Datum: the neck axis at the underside of the deck; y forward, z up.
- Closes the top of a robot's trunk and carries the neck servo, which hangs beneath.
- Servo: four M2.5 lugs at x ±15, y -7 and -24. Its case reaches back to y -38.6. Its 22 mm horn turns through the deck.
- Side plates: outer faces 113 mm apart, with M3 nuts under the deck at x ±46.5, y ±26.
- Front and rear covers, 2 mm thick: inner faces at y ±42. The rear one needs an M3 fixing at x 0, z -7.
- A 2.4 mm camera lead passes down 26 mm from the axis, in front at rest, and swings 90 degrees each way with the head.
- Two cable-tie mounts beneath, M2.5, at x ±36, y 2.
- Load: 50 N on the face, 71 mm above the deck's top.
- Six a year.

A flat plate does nearly everything here; only the rear cover's screw needs a face at right angles. So I cut the deck from 2 mm sheet and bend one 14 mm tab down from the rear edge. 5052 takes that bend at an inner radius of 2 mm. A 2 mm relief on each side of the tab keeps the bend from tearing the edge. The tab is tapped M3, and its outer face lies flush with the cover at y -42. The servo's case ends 1.4 mm in front of the tab, so the cover's screw must be an M3 x 5: its tip stops 0.4 mm short of the case, where a 6 mm screw would run into it.

The camera lead gets an arc slot, 9 mm wide on a 26 mm radius. It spans 200 degrees where the head turns 180, so the lead never reaches an end. The slot stays open only in front and at the sides, which leaves the metal round the servo's rear lugs whole.

The knock gives 50 x 71 = 3,550 N mm. Over the 17 mm between the lug rows that is about 104 N a screw. The horn's hole is 23 mm, 0.5 mm clear all round.

The part in FreeCAD (millimetres):

```python
"""Shoulder deck."""

import math
import FreeCAD as App
import Part
from FreeCAD import Vector

SHOULDER_Z = 475                            # pitch axis
NECK_Z = 510
M25_CLEAR = 2.7
M3_CLEAR = 3.2
SHEET = 2
MOUNT_THREAD = 2.5
LUG_X, LUG_ROWS, HORN = 15, (7, 24), 22     # Dynamixel RX-28
HORN_STAND = 4.5
TRUNK_DEEP = 42
CHEST_HALF = 54.5                           # from the middle to the inner face of a side plate
DECK_Z = NECK_Z - HORN_STAND
FLANGE_X = 46.5
DECK_BOLTS = [(s * FLANGE_X, t * 26) for s in (1, -1) for t in (1, -1)]
DECK_TAB, DECK_TAB_Z = 14, 23.5             # one screw ties the middle of the back plate to the deck
DECK_TIES = [(s * 36, 2) for s in (1, -1)]              # the arm looms' tie mounts under the deck
HORN_HOLE = HORN + 1
NECK_PORT, NECK_SLOT, NECK_SWEEP = 26, 9, 200           # camera lead: radius from the neck axis, and its arc in the deck


def lugs():
    return [(s * LUG_X, -row) for row in LUG_ROWS for s in (1, -1)]


def holes(points, d):
    """Round holes through the deck."""
    return [Part.makeCylinder(d / 2, SHEET + 2, Vector(x, y, -1)) for x, y in points]


def rounded(x, y, wide, high, corner, z, thick):
    """A block centred on (x, y) with rounded upright edges."""
    block = Part.makeBox(wide, high, thick, Vector(x - wide / 2, y - high / 2, z))
    upright = [e for e in block.Edges if e.BoundBox.ZLength > thick / 2]
    return block.makeFillet(corner, upright)


def arc_slot(radius, width, sweep):
    """A round-ended slot along an arc about the neck axis, symmetric about +y."""
    def polar(r, angle):
        a = math.radians(angle)
        return Vector(r * math.cos(a), r * math.sin(a), -1)

    def tip(angle, way):
        a = math.radians(angle)
        return polar(radius, angle) + Vector(-math.sin(a), math.cos(a), 0) * (way * width / 2)

    start, end = 90 - sweep / 2, 90 + sweep / 2
    inner, outer = radius - width / 2, radius + width / 2
    wire = Part.Wire([
        Part.Arc(polar(outer, start), polar(outer, 90), polar(outer, end)).toShape(),
        Part.Arc(polar(outer, end), tip(end, 1), polar(inner, end)).toShape(),
        Part.Arc(polar(inner, end), polar(inner, 90), polar(inner, start)).toShape(),
        Part.Arc(polar(inner, start), tip(start, -1), polar(outer, start)).toShape(),
    ])
    return Part.Face(wire).extrude(Vector(0, 0, SHEET + 2))


def folded_tab(t, tab, bottom):
    """The folded tab, its bend with an inner radius of one thickness."""
    x = -DECK_TAB / 2
    back, front, root = tab - t / 2, tab + t / 2, tab + 3 * t
    bend_y, bend_z = front + t, -t
    c = math.sqrt(0.5)
    p = [Vector(x, y, z) for y, z in (
        (root, t), (bend_y, t), (back, bend_z), (back, bottom),
        (front, bottom), (front, bend_z), (bend_y, 0), (root, 0))]
    outer_mid = Vector(x, bend_y - 2 * t * c, bend_z + 2 * t * c)
    inner_mid = Vector(x, bend_y - t * c, bend_z + t * c)
    wire = Part.Wire([
        Part.LineSegment(p[0], p[1]).toShape(),
        Part.Arc(p[1], outer_mid, p[2]).toShape(),
        Part.LineSegment(p[2], p[3]).toShape(),
        Part.LineSegment(p[3], p[4]).toShape(),
        Part.LineSegment(p[4], p[5]).toShape(),
        Part.Arc(p[5], inner_mid, p[6]).toShape(),
        Part.LineSegment(p[6], p[7]).toShape(),
        Part.LineSegment(p[7], p[0]).toShape(),
    ])
    solid = Part.Face(wire).extrude(Vector(DECK_TAB, 0, 0))
    corners = [e for e in solid.Edges
               if abs(e.CenterOfMass.z - bottom) < 0.01 and abs(e.CenterOfMass.x) > DECK_TAB / 2 - 0.01]
    return solid.makeFillet(3, corners)


def make_shoulder_deck():
    """The neck servo hangs under it, and the camera lead swings in its arc. Its tab is tapped M3 for the back plate."""
    tab, screw = SHEET / 2 - TRUNK_DEEP, SHOULDER_Z + DECK_TAB_Z - DECK_Z
    deck = rounded(0, 0, 2 * (CHEST_HALF + SHEET), 2 * TRUNK_DEEP, 4, 0, SHEET)
    cutters = [rounded(0, -TRUNK_DEEP, DECK_TAB + 2 * SHEET, 6 * SHEET, 0.5, -1, SHEET + 2)]
    cutters += holes([(0, 0)], HORN_HOLE)
    cutters += holes(lugs(), M25_CLEAR)
    cutters += holes(DECK_BOLTS, M3_CLEAR)
    cutters += holes(DECK_TIES, MOUNT_THREAD)                                           # M2.5
    cutters.append(arc_slot(NECK_PORT, NECK_SLOT, NECK_SWEEP))
    deck = deck.cut(cutters)
    deck = deck.fuse(folded_tab(SHEET, tab, screw - 5)).removeSplitter()
    return deck.cut(Part.makeCylinder(3 / 2, SHEET + 2, Vector(0, -TRUNK_DEEP - 1, screw), Vector(0, 1, 0)))


result = make_shoulder_deck()
Part.show(result)
```
